The pad is what touches the load on a palletising robot's vacuum gripper. It sits under a flat metal plate of 178 x 222 mm with 5 mm corners. Between them lies a 0.3 mm filter screen in double-sided adhesive film, which holds the pad and is renewed with it. The plate has 80 round suction recesses, 14 mm across, in 8 columns along the short side and 10 rows, at 21 mm pitch about the centre. Each must feed its own closed cell, because neighbours may be uncovered.

At -60 kPa the cells together must pull at least 912 N. Pack tops are uneven by up to 4 mm and carry tape edges and dust. The pad wears and is replaced on site. Plan for 500 a year, plus spares.

A pull of 912 N at 0.06 N/mm² needs 15,200 mm² of open cell. Square cells of 15 mm with 3 mm corners have 217 mm² each, or 17,400 mm² in all, which gives 1,040 N. They also clear the 14 mm recesses. Round 15 mm cells would give only 14,100 mm².

At 21 mm pitch this leaves 6 mm walls between cells, and 8.5 to 9.5 mm round the edge.

The material is soft EPDM foam, 17 mm thick. At 35 kPa it is squeezed by a third, so its 22,500 mm² of wall take about 790 N for nearly 6 mm. Once the cells are closed, the vacuum can therefore draw it down by itself.

The outline stands 0.5 mm past the plate on each side. Foam this thick would bulge under a rule die, so the outline and cells are contour cut. A wear part also needs no tool that way.

The part in CadQuery (millimetres):

```python
"""Foam pad."""

import cadquery as cq

LENGTH, WIDTH, CORNER_R = 178, 222, 5
FOAM_T = 17
FOAM_OVER = 0.5
CELL_PITCH, CELL_COLUMNS, CELL_ROWS, CELL_W, CELL_R = 21, 8, 10, 15, 3

cells = (
    cq.Sketch()
    .rarray(CELL_PITCH, CELL_PITCH, CELL_COLUMNS, CELL_ROWS)
    .rect(CELL_W, CELL_W)
    .reset()
    .vertices()
    .fillet(CELL_R)
)

result = (
    cq.Workplane("XY")
    .rect(LENGTH + 2 * FOAM_OVER, WIDTH + 2 * FOAM_OVER)
    .extrude(FOAM_T)
    .edges("|Z")
    .fillet(CORNER_R + FOAM_OVER)
    .cut(cq.Workplane("XY").placeSketch(cells).extrude(FOAM_T))
)
```
